An optical read head has to hang below a thick steel saddle, close above a scale. Take the scale's seat as zero. The saddle's underside is at 70 mm and its top at 107.5 mm; the back of the head belongs at 30 mm. Fill that space.

The head is 18 mm wide and 40 mm long, with two M4 threads 24 mm apart in its back. Two 4.5 mm holes run through the saddle in line with them. Its running gap to the scale is only 1 mm, and the welded and ground parts around it vary by more than the head tolerates. Fitters must be able to align and change the head from above the saddle with the machine assembled. It moves at 300 mm/s and must not tremble. We need 25 a year.

The height is the only size that matters, and it differs a little on each machine. So this is a solid block, nominally 40 mm high, that is ground to the gap measured at assembly. A stack of shims would be softer, and some could be lost when the head is changed. The block comes loose then too, but in one piece.

I mill it from 6061 aluminium, 40.5 mm high, and it is then ground down to the measured height. Milled to 40 mm, it would have nothing to grind off, and would be too short wherever the space is taller than nominal. Its footprint is the head's own, 18 × 40 mm, so the head is backed over its whole length.

Two plain 4.5 mm holes, 24 mm apart, run right through. Long M4 screws pass from above through saddle and block into the head and clamp all three together. The clearance lets the head be turned and shifted slightly before they are tightened.

The part in FreeCAD (millimetres):

```python
"""Saddle spacer. z = 0 is the back of the read head, 30 mm above the scale's seat; z points up to the saddle."""

import FreeCAD as App
import Part
from FreeCAD import Vector

CLEARANCE = {3: 3.4, 4: 4.5, 5: 5.5, 6: 6.6, 8: 9, 10: 11, 12: 13.5, 16: 17.5}
GUIDE_45_BLOCK_HEIGHT = 70
SCALE_WIDTH = 18
HEAD_LENGTH = 40
HEAD_TOP = 30
HEAD_HOLES = 24
GRINDING_STOCK = 0.5  # comes off at assembly


def head_spacer(reach):
    """Drawn as milled, and ground to set a read head's gap; reach runs from the scale's seat to the face that carries the head."""
    height = reach - HEAD_TOP + GRINDING_STOCK
    part = Part.makeBox(SCALE_WIDTH, HEAD_LENGTH, height, Vector(-SCALE_WIDTH / 2, -HEAD_LENGTH / 2, 0))
    for y in (-HEAD_HOLES / 2, HEAD_HOLES / 2):
        part = part.cut(Part.makeCylinder(CLEARANCE[4] / 2, height, Vector(0, y, 0)))
    return part


result = head_spacer(GUIDE_45_BLOCK_HEIGHT)
Part.show(result)
```
